- The bow at the tail by which a 9.3 kg pool robot is lifted out of the water, nose down.
- Datum: robot's middle plane, top of the shell's ledge, and the line of the front fixing holes; x runs toward the tail.
- Ledge: 3.9 mm holes at x 0, 135 mm to each side, and at x 22, 130 mm to each side.
- The shell's neck rises inside the bow, 133 mm to each side and back to x 54.5. The shell steps up at x -11.
- A separate liner, up to 4 mm deep, covers the finger side from x 32 to the tail. Its three screws, 2.9 mm, point to the tail 17 mm up: at x 87 in the middle and x 85.2, 65 mm to each side. The stub of its sprue points the same way, at x 87, 12 mm to the right and 23 mm up. At least 25 mm must remain for fingers.
- Load: 150 N toward the tail, at the middle.
- Room: to x 121, and 45 mm up.
- Sun and pool water; 30,000 a year.

Sun and chlorine point to ASA. A solid bow would sink and warp in the mould, so it is a channel, open below: a 2.8 mm outer wall and an upright 2.2 mm inner one that meet along the top.

Taken as a beam over 260 mm, 150 N gives 9.8 N m. With the walls about 9.5 mm apart, each carries some 1,030 N; over the inner wall's 66 mm² that is 16 MPa, well within ASA. The walls only work together if they are tied, so four 1.6 mm ribs and three blocks join them. The blocks are 5.2 mm thick and also take the liner's screws.

Four posts of 6.8 mm stand on the ledge and are screwed from below, out of sight; each sees 38 N of shear. The inner wall stands at x 87, which leaves over 28 mm for fingers in front of the liner at the middle. The channel draws downward, and one slide forms the liner's screw holes.

The model, in CadQuery:

```python
"""Handle. A channel that is open below: the outer wall meets an upright inner one along the top.
Drawn in its place on the robot, with z up from the floor: the brief's datum lies at x 282, y 0, z 180."""

import math

import cadquery as cq

DRAFT = 0.7
LEAD_IN = 0.5
SIDES = (-1, 1)  # left, right
PILOT = {2.2: 1.7, 2.9: 2.3, 3.5: 2.8, 4.2: 3.3}  # cored holes for ISO 7049 tapping screws
WAIST = 150
LID_PLAN = (-14, 333, 127, 4.3, 4.9)
HANDLE = [(178, -50, 388, 144, 5, 5.7), (200, -35, 381, 136, 5, 5.3), (222, -20, 369, 125, 5, 4.9)]
GRIP = (-20, 369, 126, 5, 4.9)  # the handle's inner wall, behind the liner
SHELL_WALL = 2.8
RIM_Z = 211
LEDGE_X, LEDGE_Z = 271, 180
HANDLE_SCREWS = [(x, s * y) for x, y in ((282, 135), (304, 130)) for s in SIDES]
HANDLE_RISE, HANDLE_TOP, GRIP_WALL, GRIP_RIBS = 9, 217.5, 2.2, (-100, -32, 32, 100)
LINER_YS = (-65, 0, 65)
LINER_Z = 197
LINER_START = 314
LINER_GATE = (GRIP[1] + 0.2, 12, 203)
TAPER = math.tan(math.radians(DRAFT))


def polar(r, angle):
    return r * math.cos(math.radians(angle)), r * math.sin(math.radians(angle))


def peg(d, start, end, draft=DRAFT):
    """A drafted round that is d across at start and narrows toward end, up along z."""
    height = end - start
    tip = d / 2 - height * math.tan(math.radians(draft))
    return cq.Solid.makeCone(d / 2, tip, height, cq.Vector(0, 0, start), cq.Vector(0, 0, 1))


def rib(length, width, start, end, draft=DRAFT):
    """A drafted block, length along x and width along y at start, that narrows toward end."""
    height = end - start
    less = height * math.tan(math.radians(draft))
    block = cq.Solid.makeWedge(
        length, height, width, less, less, length - less, width - less,
        cq.Vector(-length / 2, 0, -width / 2), cq.Vector(0, 0, 1),
    )
    return block.rotate(cq.Vector(0, 0, 0), cq.Vector(1, 0, 0), 90).translate(cq.Vector(0, 0, start))


def pilot(screw, mouth, end):
    """The cored hole of a tapping screw of that size, with a lead-in at its mouth."""
    d, depth = PILOT[screw] + 0.1, end - mouth
    lead = min(LEAD_IN, d / 7)
    tip = d / 2 - depth * math.tan(math.radians(0.6))
    return (
        cq.Workplane("XZ")
        .polyline([(0, 0), (d / 2 + lead, 0), (d / 2, lead), (tip, depth), (0, depth)])
        .close()
        .revolve(360, (0, 0, 0), (0, 1, 0))
        .translate((0, 0, mouth))
        .val()
    )


def across(*profile, half=200):
    """A side profile of corners (x, z), drawn across the robot."""
    return cq.Workplane("XZ").polyline(profile).close().extrude(half, both=True)


def plan(z, front, rear, half, nose, tail):
    """An outline of two half superellipses."""
    edges, steps = [], 20
    for tip, power in ((front, nose), (rear, tail)):
        ways = [polar(1, 180 * k / steps - 90) for k in range(steps + 1)]
        reach = [(abs(c) ** power + abs(s) ** power) ** (-1 / power) for c, s in ways]
        points = [cq.Vector(WAIST + (tip - WAIST) * c * r, half * s * r, z) for (c, s), r in zip(ways, reach)]
        pace = cq.Vector((tip - WAIST) * math.pi / steps, 0, 0)
        edges.append(
            cq.Edge.makeSpline(points, tangents=[pace, pace * -1], parameters=list(range(steps + 1)), scale=False)
        )
    return cq.Wire.assembleEdges(edges)


def swell(rows, inset=0.0, ruled=False):
    """The body through rows of outlines, each drawn in by inset."""
    outlines = [
        plan(z, front + inset, rear - inset, half - inset, nose, tail)
        for z, front, rear, half, nose, tail in rows
    ]
    return cq.Workplane(obj=cq.Solid.makeLoft(outlines, ruled))


def grown(outline, z, by):
    front, rear, half, nose, tail = outline
    return z, front - by, rear + by, half + by, nose, tail


def astern(x, y, z):
    """A place whose own z points toward the tail."""
    return cq.Plane.named("YZ", (x, y, z)).location


def handle_field():
    """The handle's side view: it rises toward the tail."""
    start, end, first = LEDGE_X + 0.3, 395, RIM_Z - 0.5
    rise = (HANDLE_TOP - first) * (start - LEDGE_X) / (end - LEDGE_X)
    return across(
        (start, LEDGE_Z),
        (325, LEDGE_Z),
        (end, LEDGE_Z + HANDLE_RISE),
        (end, HANDLE_TOP),
        (start + 0.5, first + rise),
    )


def grip_x(y):
    """Where the handle's inner wall stands at the height of the liner's screws."""
    _, rear, half, _, tail = GRIP
    return WAIST + (rear - WAIST) * (1 - (abs(y) / half) ** tail) ** (1 / tail)


def grip_prism(wall=0.0):
    """What lies ahead of the handle's inner wall, grown by wall."""
    return swell([grown(GRIP, z, wall + TAPER * (z - LINER_Z)) for z in (LEDGE_Z - 3, HANDLE_TOP + 6)], ruled=True)


def handle_opening(wall=0.0):
    """What the handle leaves free for the shell's neck, the liner and the fingers, grown by wall."""
    front, rear, half, nose, tail = LID_PLAN
    start, lean = LINER_START - 0.8 - wall, 0.35
    neck = swell(
        [
            (z, front, rear + 4.3 + wall + by, half + 6.6 + wall + by, nose, tail)
            for z, by in ((LEDGE_Z - 4, -lean), (HANDLE_TOP + 8, lean))
        ],
        ruled=True,
    )
    return (
        grip_prism(wall)
        .intersect(across((start + lean, 170), (400, 170), (400, 230), (start - lean, 230)))
        .union(neck)
    )


def handle_ties():
    """Posts, bosses and ribs that tie the handle's two walls together"""
    ties = cq.Workplane()
    for x, y in HANDLE_SCREWS:
        ties = ties.union(peg(6.8, LEDGE_Z, HANDLE_TOP, draft=-DRAFT).translate(cq.Vector(x, y, 0)))
        ties = ties.union(rib(2, 26, LEDGE_Z, HANDLE_TOP, draft=-0.6).translate(cq.Vector(x, y, 0)))
    for y in LINER_YS:
        ties = ties.union(rib(36, 5.2, LINER_Z - 3, HANDLE_TOP, draft=-0.6).translate(cq.Vector(GRIP[1], y, 0)))
    for y in GRIP_RIBS:
        ties = ties.union(
            rib(40, 1.6, LEDGE_Z + HANDLE_RISE, HANDLE_TOP, draft=-0.6).translate(cq.Vector(GRIP[1], y, 0))
        )
    return ties


def liner_pilots():
    pilots = cq.Workplane()
    for y in LINER_YS:
        pilots = pilots.union(pilot(2.9, -0.3, 8.5).moved(astern(grip_x(y), y, LINER_Z)))
    # room for what is left of the liner's sprue
    return pilots.union(peg(4.4, -0.5, 0.5, draft=3).moved(astern(*LINER_GATE)))


channel = (
    swell(HANDLE, SHELL_WALL)
    .intersect(across((LEDGE_X + 3, 170), (400, 170), (400, 230), (LEDGE_X + 3.8, 230)))
    .cut(handle_opening(GRIP_WALL))
    .cut(handle_ties())
)

pilots = cq.Workplane()  # they core the posts up to the skin
for x, y in HANDLE_SCREWS:
    pilots = pilots.union(pilot(3.5, LEDGE_Z, RIM_Z - 5).translate(cq.Vector(x, y, 0)))
pilots = pilots.intersect(swell(HANDLE, GRIP_WALL))

handle = (
    swell(HANDLE)
    .intersect(handle_field())
    .cut(handle_opening())
    .cut(channel)
    .cut(pilots)
    .cut(liner_pilots())
)

result = handle
```
